Customers in wet places need a cover they can pull over an actuator's motor end by hand, to keep water off its joints.

Stations run forward from the gearbox's rear face; the rod's axis is the origin, in mm. The gearbox is 20 radius round (-35, 0), running 40 wide to a flat at x 22.5, and ends at 37. A 38 mm motor round (-35, 0) continues to 123, and its end boss to 126. Beside it runs the outer tube, 15 radius with a flat at x 20, in a socket 2.5 thick up to 59, and carries on forward. Joints to cover lie at 22, at 37 to 44 and near 117. A 9 mm cable fitting, standing 14 out, with a collar 12 square and 3.5 high at its foot, leaves the motor side at station 26, pointing 225° from +x.

The rear pivot, behind station 0, must stay free. Sun, ozone, -20 to +65 °C. 20,000 a year.

EPDM stands sun and ozone, and this part meets no oil to speak of. I make one sleeve with a 1.5 mm wall, moulded 6% small in girth so that it grips.

Stretching it shortens it by about 3%. From cable fitting to motor end is 100 mm, so I mould 103 mm between the nipple and the pocket's floor. Another 18 mm behind the nipple puts the mouth near station 8.5, well past the joint at 22 and clear of the pivot. A 12 mm neck closes round the tube beyond the motor.

The nipple's 7.5 mm bore stretches over the collar and grips the 9 mm fitting beyond it, which takes length. Standing 4.5 mm proud, it would be too short: of its 6 mm through wall and nipple, the collar takes up about 4.6, since rubber stretched from 24 to 48 mm round shortens by about a quarter, and the 1.4 mm left couldn't close from the collar's corners, 8.5 mm out, to the fitting's 4.5 mm radius, so water could get in. So the nipple stands 14 mm proud. Of its 15.5 mm of bore, the collar takes up 4.6 and the slope from its corners down to the fitting, 4 mm in and about 4 along, another 7 or so, which leaves nearly 4 to grip. Shortened like this, it ends about 11 mm out, within the fitting's 14 mm. A bead round the mouth, 4.5 mm wide, gives fingers a hold and resists tearing. It is compression-moulded between two halves over a core. The pocket is widest at the mouth, so the core draws out there.

The model, in CadQuery:

```python
"""Motor boot, as moulded. Z runs forward from its mouth, which sits near station 8.5 once fitted; the rod's axis is at X = Y = 0."""

import cadquery as cq
from math import acos, atan2, cos, degrees, dist, radians, sin, sqrt

MOTOR_OFFSET = 35
MOTOR_AXIS = (-MOTOR_OFFSET, 0)
CASE_R = 20
CASE_BACK = 22.5
SEAM = 22
TUBE_R = 15
TUBE_BACK = 20
TUBE_CORNER = 8.3  # half the flat, to where its corners begin
TUBE_CORNER_R = 2
MOTOR_D = 38
MOTOR_END = 123
MOTOR_BOSS_L = 3
OUTLET_ANGLE = 225
OUTLET = SEAM + 4
RUBBER_WALL = 1.5
BOOT_STRETCH = 1.06
NIPPLE_AT, NIPPLE_D, NIPPLE_BORE, NIPPLE_L = 18, 12, 7.5, 14  # long enough to grip the cable fitting beyond its collar
BOOT_POCKET_L = NIPPLE_AT + round((MOTOR_END + MOTOR_BOSS_L - OUTLET) * sqrt(BOOT_STRETCH))
BOOT_NECK_L, BOOT_END_R, BOOT_NECK_FLARE, BOOT_BLEND = 12, 3.8, 0.8, 9
BOOT_L = BOOT_POCKET_L + BOOT_NECK_L
BOOT_BEAD, BOOT_BEAD_W, BOOT_LIP_W = 1.1, 4.5, 2.5


def polar(radius, angle, centre=(0, 0)):
    return (centre[0] + radius * cos(radians(angle)), centre[1] + radius * sin(radians(angle)))


def belt_normals(circles):
    """The way that each straight of a belt faces, from each circle to the next."""
    return [degrees(atan2(b[1] - a[1], b[0] - a[0]) - acos((a[2] - b[2]) / dist(a[:2], b[:2]))) for a, b in zip(circles, circles[1:] + circles[:1])]


def belt(circles, grow=0, z=0):
    """The taut line round circles (x, y, r), listed anticlockwise, at height z."""
    pairs, normals = zip(circles, circles[1:] + circles[:1]), belt_normals(circles)
    line = cq.Workplane("XY", origin=(0, 0, z)).moveTo(*polar(circles[0][2] + grow, normals[-1], circles[0]))
    for k, (a, b) in enumerate(pairs):
        middle = normals[k - 1] + (normals[k] - normals[k - 1]) % 360 / 2
        line = (
            line.threePointArc(polar(a[2] + grow, middle, a), polar(a[2] + grow, normals[k], a))
            .lineTo(*polar(b[2] + grow, normals[k], b))
        )
    return line.close()


def corners(back, half, radius):
    return [(back - radius, -half, radius), (back - radius, half, radius)]


def relaxed(circles, stretch):
    return [tuple(size / stretch for size in circle) for circle in circles]


TUBE_CIRCLES = [(0, 0, TUBE_R), *corners(TUBE_BACK, TUBE_CORNER, TUBE_CORNER_R)]


BOOT_MOUTH = relaxed([(*MOTOR_AXIS, CASE_R), (0, 0, CASE_R - 0.1), *corners(CASE_BACK, 9, 9), (0, 0, CASE_R - 0.1)], BOOT_STRETCH)
BOOT_NECK = relaxed(TUBE_CIRCLES, BOOT_STRETCH)
BOOT_SHOULDER = [*relaxed([(*MOTOR_AXIS, MOTOR_D / 2)], BOOT_STRETCH), *[(x, y, r + BOOT_NECK_FLARE) for x, y, r in (*BOOT_NECK, BOOT_NECK[0])]]
BOOT_R = BOOT_MOUTH[0][2] + RUBBER_WALL


def boot_body(wall):
    """The sleeve over gearbox and motor with its neck round the tube: the room inside, or with its wall."""
    pocket = cq.Solid.makeLoft([belt(BOOT_MOUTH, wall).val(), belt(BOOT_SHOULDER, wall, BOOT_POCKET_L + wall).val()], True)
    # The neck blends into the pocket's end
    neck = cq.Solid.makeLoft([
        belt([(-BOOT_BLEND * share ** 2, 0, BOOT_NECK[0][2]), *BOOT_NECK[1:]], wall + BOOT_NECK_FLARE * share, BOOT_L - share * (BOOT_NECK_L + BOOT_END_R)).val()
        for share in (1, 0.5, 0)
    ])
    return (
        cq.Workplane(obj=pocket)
        .faces(">Z").edges().fillet(BOOT_END_R - RUBBER_WALL + wall)
        .union(cq.Workplane(obj=neck))
    )


def bead(outline, width):
    return outline.extrude(width).faces("|Z").edges().fillet(min(0.35 * width, 0.8 * BOOT_BEAD))


nipple = cq.Workplane(cq.Plane(
    origin=(*BOOT_MOUTH[0][:2], NIPPLE_AT),
    xDir=(0, 0, -1),
    normal=(*polar(1, OUTLET_ANGLE), 0),
))

result = (
    boot_body(RUBBER_WALL)
    .union(bead(belt(BOOT_MOUTH, RUBBER_WALL + BOOT_BEAD), BOOT_BEAD_W))
    .union(bead(belt(BOOT_NECK, RUBBER_WALL + BOOT_BEAD, BOOT_L - BOOT_LIP_W), BOOT_LIP_W))
    .union(nipple.workplane(offset=BOOT_R - 4).circle(NIPPLE_D / 2).extrude(NIPPLE_L + 4))
    .cut(nipple.workplane(offset=BOOT_R - 5).circle(NIPPLE_BORE / 2).extrude(NIPPLE_L + 5))
    .cut(boot_body(0))
)
```
